- Outer wall of a rover's gear room, and outer support of two legs' pivots. 6 a year.
- Datum: x = 0 is the middle, y the height above ground, z = 0 the joint with the block.
- Block outline: (±90, 212), (±117, 238), (±117, 302), (±80, 328), (±62, 334).
- Pivot bushes, from outside: Ø17 at (98.5, 244) and (−98.5, 289); Ø14 at (−98.5, 244) and (98.5, 289). Up to 0.7 kN each.
- Pinion bushes, from inside: Ø17 at (±42.2, 266.8), 0.8 kN.
- Lever rings Ø22.6 enter round the lower pivots.
- Block: M3 at (±62, 327), (±25, 217.5), (±110.5, 266.5); 4 mm dowels at (±32, 327.5).
- Outside: M3 at (±32, 253) and (±32, 293); M4 at (±14, 318) and (±56, 234.5).
- Cables pass through the middle. Dust outside; a closed shell on the four outer M3 covers the middle, out to x = ±83.5.

Four pivot bushes have to line up with those in the block, and two more with the pinions' drives, so two dowels place the cover and the screws only clamp. The dowel holes are a slip fit, to let it come off again.

I mill it from 6061 plate, 8 mm thick, in two set-ups. The lower Ø14 seat, shortened by a recess, sees 700 / (14 × 6.5), about 8 MPa. The lower Ø17 seat still has 8.6 mm of metal to the nearest edge.

Seats for the pivot bushes are cut from outside and those for the pinions from inside. Recesses 1.5 mm deep and Ø23 take the lever rings, which hold the levers in line until their shaft is in.

The block's screws come from behind, so their threads are blind and let no dust through. A window of 48 × 78 mm passes the cables. Two smaller ones lighten the plate above the pinions.

The model, in CadQuery:

```python
"""Block cover. Here the joint with the block lies at z = 11, and the outer face at z = 19."""

import math
import cadquery as cq

LIFT_DROOP = 9  # the links hang this far below level
PIVOT_X = 98.5
PIVOT_Z = 244
LINK_GAP = 45
EAR_HALF = 19
EAR_WALL = 8
PIVOT_D = 15
PIN_D = 12
MODULE = 1.5
PINION_TEETH = 17
SECTOR_TEETH = 64
TEETH_TURN = 3  # the teeth lie so much higher than the spring, and clear the gear room's floor
MESH = MODULE * (PINION_TEETH + SECTOR_TEETH) / 2
LEVER_TURN = 10
PILOT_SEAT = (23, 1.5)
MESH_ANGLE = LIFT_DROOP + LEVER_TURN + TEETH_TURN
PINION_AT = (PIVOT_X - MESH * math.cos(math.radians(MESH_ANGLE)), PIVOT_Z + MESH * math.sin(math.radians(MESH_ANGLE)))
BODY_LOW = 212
BLOCK_HIGH = 334
EAR = ((90, BODY_LOW), (117, 238), (117, 302), (80, 328), (62, BLOCK_HIGH))
BLOCK_SCREWS = [(62, 327), (25, 217.5), (110.5, 266.5)]
BLOCK_DOWELS = [(32, 327.5)]
NOSE_Z = 273
NOSE_SCREWS = [(32, NOSE_Z + y) for y in (-20, 20)]
PORT_Y = -49
CLIP_X = 56
CLIP_REACH = 10.5
FOOT_SCREW = (14, 318)
PITCH = {2: 0.4, 2.5: 0.45, 3: 0.5, 4: 0.7}
DOWEL_SLIP = 4.03


def both_sides(half):
    """A whole outline, or a whole set of holes, from its right half."""
    return [*half, *((-x, y) for x, y in reversed(half))]


back = EAR_HALF - EAR_WALL
cover = (
    cq.Workplane("XY", origin=(0, 0, back))
    .polyline(both_sides(EAR))
    .close()
    .extrude(EAR_WALL)
    .edges("|Z")
    .fillet(8)
)

windows = (
    cq.Workplane("XY", origin=(0, 0, back))
    .pushPoints([(0, 267)])
    .rect(48, 78)
    .pushPoints([(55, 295.5), (-55, 295.5)])
    .rect(30, 25)
    .extrude(EAR_WALL)
    .edges("|Z")
    .fillet(6)
)
cover = cover.cut(windows)

# Seats for the bushes; each shaft is thick at its link's straight arm.
cover = (
    cover.faces(">Z")
    .workplane(origin=(0, 0, 0))
    .pushPoints([(PIVOT_X, PIVOT_Z), (-PIVOT_X, PIVOT_Z + LINK_GAP)])
    .cskHole(PIVOT_D + 2, PIVOT_D + 3, 90)
    .pushPoints([(-PIVOT_X, PIVOT_Z), (PIVOT_X, PIVOT_Z + LINK_GAP)])
    .cskHole(PIN_D + 2, PIN_D + 3, 90)
    .pushPoints(both_sides(NOSE_SCREWS))
    .hole(3)
    .pushPoints(both_sides([FOOT_SCREW, (CLIP_X, NOSE_Z + PORT_Y + CLIP_REACH)]))
    .hole(4)
)

# The joint face, seen from the block.
joint = cq.Workplane(cq.Plane(origin=(0, 0, back), xDir=(-1, 0, 0), normal=(0, 0, -1)))
cover = (
    cover.copyWorkplane(joint)
    # Round the lower shafts, for the levers' rings.
    .pushPoints(both_sides([(PIVOT_X, PIVOT_Z)]))
    .hole(*PILOT_SEAT)
    .faces("<Z")
    .edges(cq.selectors.RadiusNthSelector(-1))
    .chamfer(0.4)
)
cover = (
    cover.copyWorkplane(joint)
    .pushPoints(both_sides([PINION_AT]))
    .cskHole(PIVOT_D + 2, PIVOT_D + 3, 90)
    # Blind threads, with the core hole two pitches deeper.
    .pushPoints(both_sides(BLOCK_SCREWS))
    .hole(3, 5.3)
    .pushPoints(both_sides(BLOCK_SCREWS))
    .hole(3 - PITCH[3], 5.3 + 2 * PITCH[3])
    # Blind dowel holes, drilled a little deeper than they are reamed.
    .pushPoints(both_sides(BLOCK_DOWELS))
    .hole(DOWEL_SLIP, 5.5)
    .pushPoints(both_sides(BLOCK_DOWELS))
    .hole(round(DOWEL_SLIP) - 0.2, 5.5 + 0.6)
)

result = cover
```
